This part joins a robot's forearm to its bending wrist, and houses the gears between. The datum is the wrist centre; the forearm lies toward -x and the bending axis is y.

- **At x = -205:** a reducer's output, with a 100 mm nose 5 mm long and sixteen M8 threads on 160 mm. An O-ring lies under the nose, in 2 mm of room.
- **At y = -52:** the bending reducer's carrier, with a 68 mm nose 4 mm long, held by fifteen M8 on 94 mm, in three groups of five.
- **At the y = +60 side:** a 72 x 12 mm bearing and a seal of 72 mm.
- **Along x:** a gear shaft in two bearings, 68 x 15 mm from x = -71 and 80 x 16 mm from x = -164, with an 80 x 8 mm seal behind the second.

Mitre gears of 61 mm mesh at the centre, in grease. The fork outside sweeps past at 61 mm radius, up to 125° either way from straight; its nearest part is a bridge with a 31 mm round, centred 92 mm from the bending axis, whose flanks run on to 10 mm rounds, centred 140 mm from that axis and 56 mm to either side. The fork's ring, 106 mm in radius, turns beside the neck from y = -57 outward. Bending reaches 2,000 N m at peak. We need 200 a year.

The shape is a tube with a cross-bored head, hollow throughout, so I sand-cast it in ductile iron round a T-shaped core. The head's radius is 58 mm, which clears the sweeping fork by 3 mm.

The weakest place is just behind the head, where the tube is 86 mm outside, 82 mm across two flats, and 70 mm inside to make room for the gears. The peak gives 2,000 N m / 33,800 mm³ = 59 MPa, well within ductile iron. A rib on one side ties the tube to the head.

The rear flange is 180 mm across and 21 mm thick. It and both shaft bearing seats are cut in one set-up, because the gear mesh depends on their being in line. A groove behind the 80 mm seat takes a circlip.

Two tapped holes let grease in and out. The inlet is at x = -122 mm, 11 mm clear of the fork's ring. At x = -108 mm the ring would cover 3 mm of its width, 1 mm in front of it, and no nipple would go in once the fork is on.

Flats at z = ±61 mm carry 5 mm rubber pads, which keep the swinging wrist off the iron. With the pads' flats at ±47 mm and a plain round tube they wouldn't: at 125° the fork would still be 15 mm from the pads, but only 92 sin 55° - 31 - 43 = 1.4 mm from the tube behind the head, and it would strike there 1.5° later. So the pads stand on bosses, hardly wider than themselves, since lugs on the fork pass 10 mm beside them, and the tube has flats at z = ±41 mm from the head to x = -60 mm. At full bend these leave 2.3 mm over the rubber and 3.4 mm over the tube, so the fork meets the rubber first, 1° later.

CAD program (FreeCAD, mm):

```python
"""Wrist neck."""

import math

import FreeCAD as App
import Part
from FreeCAD import Vector

X, Y, Z = Vector(1, 0, 0), Vector(0, 1, 0), Vector(0, 0, 1)
NECK_BACK, NECK_FLANGE_D, NECK_FLANGE_T, NECK_D = -205, 180, 21, 104
HEAD_R, HEAD_NEAR, HEAD_FAR = 58, -52, 60
STOCK = 3
BEARINGS = {"6002": (15, 32, 9), "6302": (15, 42, 13), "6006": (30, 55, 13), "6008": (40, 68, 15), "6010": (50, 80, 16), "6909": (45, 68, 12), "6910": (50, 72, 12), "6824": (120, 150, 16)}
HOUSING = {code: outside for code, (_, outside, _) in BEARINGS.items()}  # H7: a ring that stands still can slide
CIRCLIPS = {15: (1, 14.3, 1.1, 2.2, 3.6), 30: (1.5, 28.6, 1.6, 3.5, 5), 50: (2, 47, 2.15, 5.1, 6.9), 32: (1.2, 33.7, 1.3, 3.2, 5.4), 80: (2.5, 83.5, 2.65, 7, 8.5)}  # DIN 471 and 472: thickness, groove, its width, band, lug
PITCH = {3: 0.5, 4: 0.7, 5: 0.8, 6: 1, 8: 1.25, 10: 1.5, 12: 1.75, 16: 2, 20: 2.5}
CLEARANCE = {3: 3.4, 4: 4.5, 5: 5.5, 6: 6.6, 8: 9, 10: 11, 12: 13.5, 16: 17.5, 20: 24}


def facing(at, out):
    """The placement of a face through at, looking along out."""
    along = Y if abs(out.x) > 0.99 else X
    return App.Placement(Vector(*at), App.Rotation(along, out.cross(along), out, "ZXY"))


def polar(r, angle):
    return (r * math.cos(math.radians(angle)), r * math.sin(math.radians(angle)))


def circle_of(count, d, start=0):
    return [polar(d / 2, start + 360 * k / count) for k in range(count)]


def grid_of(us, vs):
    return [(u, v) for u in us for v in vs]


def clusters_of(count, d, pitch, start=0):
    """Three groups of bolts, as they stand between the cranks of a cycloidal reducer."""
    return [polar(d / 2, start + 120 * g + pitch * (k - (count - 1) / 2)) for g in range(3) for k in range(count)]


def outline(*corners):
    """A polygon of corners (u, v) or (u, v, radius)."""
    bends = []
    for before, corner, after in zip(corners[-1:] + corners[:-1], corners, corners[1:] + corners[:1]):
        here = Vector(corner[0], corner[1], 0)
        r = corner[2] if len(corner) > 2 else 0
        if r:
            back = (Vector(before[0], before[1], 0) - here).normalize()
            on = (Vector(after[0], after[1], 0) - here).normalize()
            half = back.getAngle(on) / 2
            reach = r / math.tan(half)
            middle = here + (back + on).normalize() * (r / math.sin(half) - r)
            bends.append((here + back * reach, middle, here + on * reach))
        else:
            bends.append((here, None, here))
    edges = []
    for (start, middle, end), (onward, _, _) in zip(bends, bends[1:] + bends[:1]):
        if middle is not None:
            edges.append(Part.Arc(start, middle, end).toShape())
        edges.append(Part.LineSegment(end, onward).toShape())
    return Part.Face(Part.Wire(edges))


def rectangle(u0, u1, v0, v1, r=0):
    return outline((u0, v0, r), (u1, v0, r), (u1, v1, r), (u0, v1, r))


def disc(d):
    return Part.Face(Part.Wire([Part.makeCircle(d / 2)]))


def prism(sketch, axis, start, end):
    """The sketch drawn from start to end along X (as y, z) or Y (as x, z)."""
    turn = App.Rotation(Y, Z, X, "ZXY") if axis == X else App.Rotation(X, Z, -Y, "ZXY")
    placed = sketch.transformed(App.Placement(axis * start, turn).toMatrix())
    return placed.extrude(axis * (end - start))


def drafted_block(u0, u1, v0, v1, r, start, end, draft, edge=0):
    """A rounded rectangle drawn from start to end along Z, narrowing by draft, its far edge rounded."""
    inset = abs(end - start) * math.tan(math.radians(draft))
    foot = rectangle(u0, u1, v0, v1, r).OuterWire
    top = rectangle(u0 + inset, u1 - inset, v0 + inset, v1 - inset, r - inset).OuterWire
    solid = Part.makeLoft([foot.translated(Z * start), top.translated(Z * end)], True, True)
    if edge:
        rim = [e for e in solid.Edges if all(abs(v.Z - end) < 0.01 for v in e.Vertexes)]
        solid = solid.makeFillet(edge, rim)
    return solid


def spun(sketch, plane):
    """The sketch (radius, height) revolved about the normal of that plane."""
    upright = App.Placement(Vector(0, 0, 0), App.Rotation(X, 90))
    return sketch.revolve(Vector(0, 0, 0), Y, 360).transformed((plane * upright).toMatrix())


def holes(plane, spots, d, depth, thread=0, thread_depth=0):
    """Like holes in one face: drilled d to depth, then tapped."""
    r = d / 2
    side = [(r, 0)]
    if thread:
        side = [(thread / 2, 0), (thread / 2, -thread_depth), (r, -thread_depth)]
    sketch = outline((0, 0), *side, (r, -depth), (0, -depth - 0.3 * d))
    return [spun(sketch, plane * App.Placement(Vector(u, v, 0), App.Rotation())) for u, v in spots]


def tapped(plane, spots, m, depth, pitch=0, through=False):
    pitch = pitch or PITCH[m]
    return holes(plane, spots, round(m - pitch, 1), depth + (0.5 if through else 3 * pitch), m, depth)


def clear(plane, spots, m, depth):
    return holes(plane, spots, CLEARANCE[m], depth + 0.5)


def seat(plane, d, depth, lead=0.5):
    """A bored seat with its lead-in."""
    r = d / 2
    return spun(outline((0, 0), (r + lead, 0), (r, -lead), (r, -depth), (0, -depth)), plane)


def land(plane, d, spigot=0, stock=STOCK + 1):
    """A round face milled flat out to d, all over or round a spigot that stays standing."""
    return spun(rectangle(spigot / 2, d / 2, 0, stock), plane)


def circlip_groove(size, z, plane):
    """The groove of a circlip that bears at z and lies beyond it."""
    _, floor, width, *_ = CIRCLIPS[size]
    return spun(rectangle(size - floor / 2, floor / 2, z, z + width), plane)


def mastering(at, out):
    """One of an axis's two holes; the pins of the mastering gauge enter both only at zero."""
    return holes(facing(at, out), CENTRE, 6, 8)


NECK_BOLTS = circle_of(16, 160, 11.25)
J5_CARRIER_BOLTS = clusters_of(5, 94, 19)
CENTRE = [(0, 0)]
NECK_FACE, HEAD_NEAR_FACE, HEAD_FAR_FACE = facing((NECK_BACK, 0, 0), -X), facing((0, HEAD_NEAR, 0), -Y), facing((0, HEAD_FAR, 0), Y)
QUILL_FRONT, QUILL_REAR = 71, 164  # the gear shaft's two bearings, back from the wrist centre
NECK_BOSS_X, NECK_BOSS_Y = -122, -56  # the grease inlet's boss, behind the rim of the fork's ring
NECK_GROOVE = circlip_groove(80, QUILL_REAR + BEARINGS["6010"][2], facing((0, 0, 0), -X))
NECK_GREASE = [
    *tapped(facing((NECK_BOSS_X, NECK_BOSS_Y, 0), -Y), CENTRE, 10, 24, pitch=1, through=True),
    *tapped(facing((0, 15, HEAD_R), Z), CENTRE, 10, 24, pitch=1, through=True),
]  # inlet and outlet of the grease round the gears
NECK_PAD_X, NECK_PAD_Z, NECK_PAD_SIDE = -138, 61, 40  # a rubber pad on each side keeps the fork off the neck
NECK_PAD_TAPS = [hole for side in (1, -1) for hole in tapped(facing((NECK_PAD_X, 0, side * NECK_PAD_Z), Z * side), grid_of([-11], (-11, 11)), 5, 8.5)]
NECK_JIG_HOLES = [*NECK_GREASE, *NECK_PAD_TAPS, *mastering((NECK_BACK + 10, 0, NECK_FLANGE_D / 2), Z), *mastering((0, -15, HEAD_R), Z)]
NECK_FRONT_SEAT = seat(facing((-QUILL_REAR, 0, 0), -X), HOUSING["6008"], QUILL_REAR - QUILL_FRONT + 5)
NECK_CARRIER_TAPS = tapped(HEAD_NEAR_FACE, J5_CARRIER_BOLTS, 8, 14)
NECK_BOLT_FACE = land(facing((NECK_BACK + NECK_FLANGE_T, 0, 0), X), NECK_FLANGE_D + 4, spigot=142)
NECK_CUTS = [
    land(NECK_FACE, NECK_FLANGE_D + 4),
    seat(NECK_FACE, 100, 7),
    seat(facing((NECK_BACK + 7, 0, 0), -X), HOUSING["6010"], -QUILL_REAR - NECK_BACK - 7),
    *clear(NECK_FACE, NECK_BOLTS, 8, NECK_FLANGE_T + STOCK),
    land(HEAD_NEAR_FACE, 2 * HEAD_R + 4),
    seat(HEAD_NEAR_FACE, 68, 30),
    *NECK_CARRIER_TAPS,
    land(HEAD_FAR_FACE, 2 * HEAD_R + 4),
    seat(HEAD_FAR_FACE, HOUSING["6910"], 21),
]


def neck_casting():
    r, flange, back = NECK_D / 2, NECK_FLANGE_D / 2, NECK_BACK + NECK_FLANGE_T
    neck = spun(outline((0, NECK_BACK - STOCK), (flange, NECK_BACK - STOCK), (flange, back + 2), (61, back + 2, 6), (r, -163, 30), (r, -100, 60), (43, -66, 20), (43, -20), (0, -20)), facing((0, 0, 0), X))
    for side in (1, -1):  # flats behind the head, where the fork comes nearest at full bend
        neck = neck.cut(prism(outline((-10, side * 41), (-66, side * 41, 20), (-82, side * 51), (-10, side * 51)), Y, -20, 20))
    head = spun(outline((0, HEAD_NEAR - STOCK), (HEAD_R, HEAD_NEAR - STOCK), (HEAD_R, 36, 20), (46, 52, 10), (46, HEAD_FAR + STOCK), (0, HEAD_FAR + STOCK)), facing((0, 0, 0), Y))
    neck = neck.fuse(head)
    boss_height = -40 - NECK_BOSS_Y
    neck = neck.fuse(Part.makeCone(14, 14 - boss_height * math.tan(math.radians(3)), boss_height, Vector(NECK_BOSS_X, -40, 0), -Y))
    half = NECK_PAD_SIDE / 2 + 1
    for side in (1, -1):  # rib to the head, and the pads' bosses, between the fork's lugs
        neck = neck.fuse(drafted_block(-108, -36, 30, r + 1, 4, 0, side * 20, 2, edge=2))
        neck = neck.fuse(drafted_block(NECK_PAD_X - half, NECK_PAD_X + half, -half, half, 4, side * 40, side * NECK_PAD_Z, 2))
    neck = neck.removeSplitter()
    neck = neck.cut(prism(disc(64), X, NECK_BACK - 10, -14))  # gear room
    neck = neck.cut(prism(disc(70), X, 3 - QUILL_FRONT, -14))
    neck = neck.cut(prism(disc(62), Y, HEAD_NEAR - 10, HEAD_FAR + 10))
    neck = neck.cut(prism(disc(72), Y, -36, 35))
    return neck.removeSplitter()


neck = neck_casting().cut([NECK_BOLT_FACE, *NECK_CUTS, NECK_FRONT_SEAT, NECK_GROOVE, *NECK_JIG_HOLES])

result = neck.removeSplitter()
Part.show(result)
```
